Rear housing of a servo motor, holding bearing, brake, encoder and plugs. Datum: the motor's axis in the frame's rear face; distances in mm run back, angles anticlockwise from the right, seen from behind.
- Frame: 55 square, bore 44; four M3 screws at ±22 across, ±12 up.
- Brake: 36 across, ending 2 ahead; three M3 screws on a 30 circle, one at 90°; 0.9 N m.
- Bearing 22 × 7, from 1.5 ahead; behind it a spring 1.6 high, 60 N.
- Encoder: 36 across, seated at 8.5, bolt head to 40; M3 screws at ±21 across. Its hub is 10.
- Leads: two 6 mm bushes at radius 17.8, 45° and 150°.
- Tie pins: 3 mm, ±22 across, 6 down. Earth screw: M3, 15.5 down.
- Two receptacles on top, 28.5 up, 14 back, ±14 across: 25 square, 13.8 necks, M2.5 screws on 19.8 squares.
- Lid at 41; M3 screws on a 42 square.
- IP40; 1,500 a year.

A floor 8.5 mm thick divides this part: bearing and brake in front, encoder and wiring behind. I mill it from a slice of 6063-T6 section, which also carries the earth path.

- **Front:** the 43.97 spigot, the 36 brake register and the 22 bearing seat are cut from one side, so they share an axis. The seat leaves a 1.4 mm lip behind the spring; 60 N shears it at 60 / (π × 22 × 1.4) = 0.6 MPa.
- **Chamber:** 51 × 38. Its height clears the encoder by 1 mm above and below, and its width leaves 7.5 each side for wires and tie pins. R8.5 corners keep 1.2 mm of wall beside the lid threads; square ones would leave 0.5.
- **Connector pad:** it stands 1 mm above the 55 square. The roof is 9.5 thick, so the M2.5 holes, 5.5 of thread and about 7 deep in all, stay blind. A 14 mm hole under each receptacle lets the wires up.
- **Shaft hole:** 14, clear of the 10 mm encoder hub.

CAD program (FreeCAD, mm):

```python
"""Motor end."""

import math

import FreeCAD as App
import Part
from FreeCAD import Vector

PITCH = {2.5: 0.45, 3: 0.5, 4: 0.7, 5: 0.8, 6: 1}
CLEAR = {2.5: 2.9, 3: 3.4, 4: 4.5, 5: 5.5, 6: 6.6}
EDGE = 0.5
LEAD_IN = 0.3


def corners(x, y):
    return [(x, y), (-x, y), (-x, -y), (x, -y)]


def polar(r, angle):
    return r * math.cos(math.radians(angle)), r * math.sin(math.radians(angle))


MOTOR = 55
MOTOR_R = 3
FLANGE_L = 9.5
FRAME_L = 94.5
END_L = 41
END_X = FLANGE_L + FRAME_L
PAD_L = 28.5
PAD_TOP = 28.5
LID_SCREWS = corners(21, 21)
SOCKET_AT = 14
SOCKET_Y = 14
SOCKET_HOLES = corners(9.9, 9.9)  # the M23 receptacle's 19.8 square
END_SPIGOT_D = 43.97
END_SPIGOT_L = 4
TIES = corners(22, 12)
TIE_TAP = 9
REAR_BEARING = (8, 22, 7)
REAR_BEARING_X = 102.5
WAVE_GAP = 1.6
END_WALL = 8.5
END_BORE = 14
CHAMBER = (51, 38, 8.5)
WAVE_X = REAR_BEARING_X + REAR_BEARING[2]
BRAKE_D = 36
BRAKE_END = 102
BRAKE_SCREWS = [polar(15, 90 + 120 * k) for k in range(3)]
ENCODER_SCREWS = [(21, 0), (-21, 0)]
EARTH = (0, -15.5)
SMALL_TAP = 6
SOCKET_TAP = 5.5
WIRE_R, POWER_ANGLE, SIGNAL_ANGLE = 17.8, 150, 45  # where the leads pass the rear bearing's wall
LEAD_HOLES = [polar(WIRE_R, angle) for angle in (POWER_ANGLE, SIGNAL_ANGLE)]
WIRE_HOLE = 6.1
SOCKET_HOLE = 14
SOCKET_DEEP = 11
POSTS = [(-22, -6), (22, -6)]
POST_D = 3
POST_SUNK = 5


def boss(d, start, end, x=0, y=0):
    return Part.makeCylinder(d / 2, abs(end - start), Vector(x, y, min(start, end)))


def spigot(d, root, tip):
    """A spigot that points toward -Z, with a chamfered tip."""
    tip_cone = Part.makeCone(d / 2 - LEAD_IN, d / 2, LEAD_IN, Vector(0, 0, tip))
    return boss(d, root, tip + LEAD_IN).fuse(tip_cone)


def seat(d, mouth, floor, lead_in=LEAD_IN):
    """A bearing seat that opens toward -Z, with a chamfered mouth."""
    mouth_cone = Part.makeCone(d / 2 + lead_in, d / 2, lead_in, Vector(0, 0, mouth))
    return [boss(d, mouth + lead_in, floor), mouth_cone]


def holes(places, d, start, end):
    return [boss(d, start, end, x, y) for x, y in places]


def tapped(places, d, face, depth):
    """Blind threads from a face; a negative depth runs toward -Z."""
    threads = holes(places, d, face, face + depth)
    drills = holes(places, d - PITCH[d], face, face + depth * (1 + 3 * PITCH[d] / abs(depth)))
    return threads + drills


def rounded(width, bottom, top, r_bottom, r_top):
    """A rectangle centred on x = 0, with its own radius at the bottom and top corners."""
    x = width / 2
    arcs = [
        Part.makeCircle(r, Vector(cx, cy, 0), Vector(0, 0, 1), angle, angle + 90)
        for cx, cy, r, angle in (
            (x - r_top, top - r_top, r_top, 0),
            (r_top - x, top - r_top, r_top, 90),
            (r_bottom - x, bottom + r_bottom, r_bottom, 180),
            (x - r_bottom, bottom + r_bottom, r_bottom, 270),
        )
    ]
    edges = []
    for arc, following in zip(arcs, arcs[1:] + arcs[:1]):
        start = arc.valueAt(arc.LastParameter)
        end = following.valueAt(following.FirstParameter)
        edges += [arc, Part.makeLine(start, end)]
    return Part.Face(Part.Wire(edges))


def top_plane(height, z):
    """A plane that looks up, over the point z of the axis."""
    rotation = App.Rotation(Vector(-1, 0, 0), Vector(0, 0, 1), Vector(0, 1, 0), "ZXY")
    return App.Placement(Vector(0, height, z), rotation)


square = rounded(MOTOR, -MOTOR / 2, MOTOR / 2, MOTOR_R, MOTOR_R)
pad_section = rounded(MOTOR, -MOTOR / 2, PAD_TOP, MOTOR_R, EDGE)
chamber_section = rounded(CHAMBER[0], -CHAMBER[1] / 2, CHAMBER[1] / 2, CHAMBER[2], CHAMBER[2])

part = square.extrude(Vector(0, 0, END_L))
part = part.fuse(pad_section.extrude(Vector(0, 0, PAD_L))).removeSplitter()
part = part.fuse(spigot(END_SPIGOT_D, 0, -END_SPIGOT_L)).removeSplitter()
part = part.cut(boss(BRAKE_D, -END_SPIGOT_L, BRAKE_END - END_X))  # centres the brake
chamber = chamber_section.extrude(Vector(0, 0, END_L))
part = part.cut(chamber.translated(Vector(0, 0, END_WALL)))
part = part.cut(seat(REAR_BEARING[1], BRAKE_END - END_X, WAVE_X + WAVE_GAP - END_X))
part = part.cut(boss(END_BORE, 0, END_WALL))
part = part.cut(holes(TIES + BRAKE_SCREWS, CLEAR[3], -END_SPIGOT_L, END_WALL))
part = part.cut(holes(LEAD_HOLES, WIRE_HOLE, -END_SPIGOT_L, END_WALL))
part = part.cut(holes(POSTS, POST_D, END_WALL - POST_SUNK - 0.5, END_WALL))
part = part.cut(tapped(ENCODER_SCREWS + [EARTH], 3, END_WALL, -SMALL_TAP))
part = part.cut(tapped(LID_SCREWS, 3, END_L, -TIE_TAP))
for x in (SOCKET_Y, -SOCKET_Y):
    place = top_plane(PAD_TOP, SOCKET_AT) * App.Placement(Vector(x, 0, 0), App.Rotation())
    socket = [boss(SOCKET_HOLE, -SOCKET_DEEP, 0)] + tapped(SOCKET_HOLES, 2.5, 0, -SOCKET_TAP)
    part = part.cut([tool.transformed(place.toMatrix()) for tool in socket])

result = part.removeSplitter()
Part.show(result)
```
